An open-frame power supply stands on its long edge beside a motor, held at each end by one of these. That makes 300 a year for 150 camera pedestals.

Use the deck screw as the datum: an M4 thread in a flat deck, entered from above.
- The board's underside is an upright plane 14 mm to the left of that screw.
- At this end the board has two M3 holes in line with the screw, 37.8 and 82.2 mm above the deck.
- Live solder joints cover the underside, so keep metal at least 5 mm off it.
- A motor block and a box wall leave 10 mm to either side of the screw, measured along the board.

The supply weighs 200 g. It feels only the jolts of a dolly rolling over cables, and stands in dry indoor air.

A small angle does this job: a foot on the deck and an upright behind the board. I laser-cut it from 2 mm 5052-H32, which folds without cracking at a 2 mm inside radius.

The strip is 14 mm wide, so it stays 3 mm inside the room on each side. It stands 90 mm high, just past the upper board hole. Two 4.2 mm holes take clinched M3 standoffs, 8 mm long overall. They end flush behind the sheet and hold the board 6 mm in front of it, clear of the solder joints.

The foot turns away from the board, so its screw can be reached. Its 4.5 mm hole ends only 1.75 mm from the bend and would be pulled oval if cut flat. It is drilled after bending.

Two brackets share 200 g, about 1 N each at rest, so stiffness in handling sets the thickness.

The model, in CadQuery:

```python
"""Supply bracket. The origin lies on the deck, 6 mm to the left of the screw, on the upright's face away from the board; x points right and z up."""

import cadquery as cq

LEG_H = 40
LEG_Z = 125
PLATE_T = 10
DOLLY_PLATE_Z = LEG_Z + LEG_H
BASE_PLATE_Z = DOLLY_PLATE_Z + PLATE_T
DECK_Z = BASE_PLATE_Z + PLATE_T  # the deck's height above the floor
SUPPLY_AT = (-36, -109, 245)
BRACKET_T, BRACKET_W, BRACKET_H, BRACKET_FOOT, BRACKET_HOLE = 2, 14, 90, 12, 6
SUPPLY_BOARD_H, SUPPLY_BOARD_INSET = 50.8, 3.175  # the 4 x 2 inch standard outline
CLEARANCE = {3: 3.4, 4: 4.5, 5: 5.5, 6: 6.6, 8: 9}
CLINCH_HOLE = {3: 4.2, 4: 5.4}

t = BRACKET_T
supply_z = SUPPLY_AT[2] - DECK_Z
row = SUPPLY_BOARD_H / 2 - SUPPLY_BOARD_INSET

# Sheet bent to an inside radius of one thickness
bracket = (
    cq.Workplane("XZ")
    .moveTo(-t, BRACKET_H)
    .lineTo(-t, 2 * t)
    .tangentArcPoint((t, 0), relative=False)
    .lineTo(BRACKET_FOOT, 0)
    .lineTo(BRACKET_FOOT, t)
    .lineTo(t, t)
    .tangentArcPoint((0, 2 * t), relative=False)
    .lineTo(0, BRACKET_H)
    .close()
    .extrude(BRACKET_W / 2, both=True)
)

# Clinch holes in the upright
bracket = (
    bracket.copyWorkplane(cq.Workplane("YZ"))
    .pushPoints([(0, supply_z - row), (0, supply_z + row)])
    .hole(CLINCH_HOLE[3], t)
)

# Screw hole in the foot
bracket = (
    bracket.copyWorkplane(cq.Workplane("XY", origin=(0, 0, t)))
    .pushPoints([(BRACKET_HOLE, 0)])
    .hole(CLEARANCE[4], t)
)

result = bracket
```
